Inside a snap-off knife this part pulls the blade along, houses the lock's pawl and holds the thumb button. Datum: lock's middle, centre line, channel floor; mm.

- Channel: 18.6 wide; lips 8 apart, undersides 1.95 up. Front stop at full travel: a 45° flank, slanted 14°, its foot 25.2 ahead. Rear stop: a 30° face crossing 23 behind.
- Blade: 0.5 thick, underside 1.3 up. Its 5.2 hole lies 22.5 ahead and up to 11.5 from the slanted heel.
- Pawl: 5.8 wide, 2.5 high, underside 0.95 up. It spans 0.9 left to 5.3 right and retracts 1.85 left. Its 2.4 spring ends 2.9 left.
- Button: clips on and shifts 2.2 each way before its rib (8 long, 1.8 wide, 0.3 left, 3.65 up) drives you. It is 7.1 wide inside, with side windows 7.4 ahead and behind, lower edges 6.8 up.

100 N acts lengthwise at the hole, or 75 N sideways. 500,000 a year.

Acetal slides on steel and makes springy clips, so one moulding does all three jobs.

The base is 17.2 mm wide and runs with 0.1 mm of play above and below. A 7.7 mm deck guides it between the lips. The blade lies on a 1.2 mm thick seat, over a 5 mm peg that bears 100 / (5 x 0.5) = 40 MPa. The lips keep the blade on the peg, so the peg needs no hook.

The pocket gives the pawl 0.1 mm a side, and its left wall seats the spring. Dogs stand 6.2 mm ahead of and behind the middle, so the button's rib meets them after exactly 2.2 mm.

Four posts, 0.9 mm thick, clip into the button's windows with 0.7 mm barbs. The base is open under each barb, so pins from below shape it and the mould needs no side slides.

The front edge is bevelled and slanted to lie flat on the front stop. A heel at the right rear meets the other stop.

The part in FreeCAD (millimetres):

```python
"""Carrier. The origin is the lock's middle on the centre line, 1.35 mm above the channel floor.
The anvil is the front stop and the cap's joint the rear one; HOME_Y, ANVIL_AT and JOINT_Y count from the knife's tail."""

import FreeCAD as App
import Part
from FreeCAD import Vector
from math import radians, tan

SLANT = 30  # of the scores, the blade's ends and the cap's joint
RISE = tan(radians(SLANT))
PITCH = 8
TRACK_H = 2.7
ROOF_Z = TRACK_H / 2
HOME_Y, NOTCHES = 50, 12  # the lock's rest position
STROKE = (NOTCHES - 1) * PITCH + 0.4  # to the front stop, just past the last notch
ANVIL_AT, ANVIL_TURN = (0.8, 167.4), -14
ANVIL_W = 5.4
ANVIL_H = 1.25
JOINT_Y = 27  # where the cap's joint crosses the centre line
SLIDE_DRAFT = 0.6
PEG_Y, PEG_D, PEG_H, PEG_R = 22.5, 5, 2, 0.6  # fits the standard blade's hole
BASE_Z, SEAT_Z, WING_Z, DECK_Z, FLOOR_Z = -1.25, -0.05, 0.5, 2.2, -0.4  # underside, blade seat, wings, deck and pocket floor
BASE_X, BASE_Y, HEEL_X, LEAD_IN = 8.6, 14.5, 5.8, 0.6  # the carrier's side, rear end, heel and front chamfer
DECK_X, DECK_Y, POCKET_X = 3.85, 5.2, -2.9  # the deck between the lips, and the back of the pawl's pocket
POST_X, POST_Y, POST_T, POST_L, POST_Z, BARB, BARB_Z = 3.3, 7.4, 0.9, 2.2, 6.6, 0.7, 5.5  # the posts that hold the button
BARB_ROOM = 0.3  # the window under a barb is so much larger, for the lean of the mould's pin
DOG_W, DOG_L, DOG_Z, PLAY = 2.6, 3.4, 4.8, 0.1  # the dogs that the button drives, and the running play
PAWL_W = 5.8
TOOTH_X = 5.3
UNLOCK = 2.2
WALL_X = 3.55
DRIVER_X, DRIVER_W, DRIVER_L = -0.3, 1.8, 8  # the rib under the button that meets the dogs


def box(x0, x1, y0, y1, z0, z1, taper=0):
    """A block between two corners; with taper it narrows upward."""
    if not taper:
        return Part.makeBox(x1 - x0, y1 - y0, z1 - z0, Vector(x0, y0, z0))
    u, v, h = (x1 - x0) / 2, (y1 - y0) / 2, z1 - z0
    d = h * tan(radians(taper))
    # a wedge narrows along its y axis, so it is stood upright
    block = Part.makeWedge(-u, 0, -v, d - v, d - u, u, h, v, v - d, u - d)
    block.rotate(Vector(0, 0, 0), Vector(1, 0, 0), 90)
    block.translate(Vector((x0 + x1) / 2, (y0 + y1) / 2, z0))
    return block


def prism(points, along):
    """A closed outline, extruded along a vector."""
    return Part.Face(Part.makePolygon(points + points[:1])).extrude(along)


heel = [(u, JOINT_Y - HOME_Y + u * RISE) for u in (HEEL_X, BASE_X)]  # it stops on the cap
dog, pocket, bay = DRIVER_L / 2 + UNLOCK, PAWL_W / 2 + PLAY, 2 * POST_Y - DECK_Y

outline = [(-BASE_X, -BASE_Y), (HEEL_X, -BASE_Y), *heel, (BASE_X, 35), (-BASE_X, 35)]
carrier = prism([Vector(x, y, BASE_Z) for x, y in outline], Vector(0, 0, WING_Z - BASE_Z))
carrier = carrier.cut(box(-10, 10, DECK_Y, 40, SEAT_Z, 1))
carrier = carrier.cut(box(-DECK_X - 1, DECK_X + 1, -bay, -DECK_Y, SEAT_Z, 1))

# the chamfer leads it into the channel, and lies on the anvil's flank
profile = [(0, 0), (LEAD_IN, LEAD_IN), (LEAD_IN, 3), (20, 3), (20, 0)]
nose = prism([Vector(-20, y, z) for y, z in profile], Vector(40, 0, 0))
nose.translate(Vector(0, -ANVIL_W / 2 - ANVIL_H, 0))  # the foot of the anvil, where the carrier stops
nose.rotate(Vector(0, 0, 0), Vector(0, 0, 1), ANVIL_TURN)
nose.translate(Vector(ANVIL_AT[0], ANVIL_AT[1] - HOME_Y - STROKE, -ROOF_Z))
carrier = carrier.cut(nose)

for y0, y1 in ((-DECK_Y, DECK_Y), (-BASE_Y, -bay)):
    carrier = carrier.fuse(box(-DECK_X, DECK_X, y0, y1, WING_Z, DECK_Z))
carrier = carrier.fuse(box(-DOG_W / 2, DOG_W / 2, -dog - DOG_L, dog + DOG_L, SEAT_Z, DECK_Z))
for y in (dog, -dog - DOG_L):
    carrier = carrier.fuse(box(-DOG_W / 2, DOG_W / 2, y, y + DOG_L, DECK_Z, DOG_Z, SLIDE_DRAFT))
# the guide, between the button's wall and rib
carrier = carrier.fuse(
    box(PLAY - WALL_X, DRIVER_X - DRIVER_W / 2 - PLAY, -DECK_Y, DECK_Y, DECK_Z, DOG_Z, SLIDE_DRAFT)
)
carrier = carrier.removeSplitter()
carrier = carrier.cut(box(POCKET_X, TOOTH_X + 0.4, -pocket, pocket, FLOOR_Z, DECK_Z))
carrier = carrier.cut(box(-DECK_X, 0, -pocket, pocket, DECK_Z, POST_Z))

peg = Part.makeCylinder(PEG_D / 2, PEG_H, Vector(0, PEG_Y, SEAT_Z))
rim = [e for e in peg.Edges if e.BoundBox.ZMin > SEAT_Z + PEG_H / 2]
carrier = carrier.fuse(peg.makeFillet(PEG_R, rim))

# four barbed posts for the button, with a window under each barb
post = [(POST_X - POST_T, SEAT_Z), (POST_X, SEAT_Z), (POST_X, BARB_Z), (POST_X + BARB, BARB_Z), (POST_X + BARB, BARB_Z + 0.2),
        (POST_X - 0.05, POST_Z), (POST_X - POST_T + 0.08, POST_Z)]
for side in (-1, 1):
    x0, x1 = sorted((side * POST_X, side * (POST_X + BARB + BARB_ROOM)))
    for y in (-POST_Y, POST_Y):
        y0, y1 = y - POST_L / 2, y + POST_L / 2
        window = box(x0, x1, y0 - BARB_ROOM, y1 + BARB_ROOM, -5, 5)
        barbed = prism([Vector(side * u, y0, z) for u, z in post], Vector(0, POST_L, 0))
        carrier = carrier.cut(window).fuse(barbed)

result = carrier.removeSplitter()
Part.show(result)
```
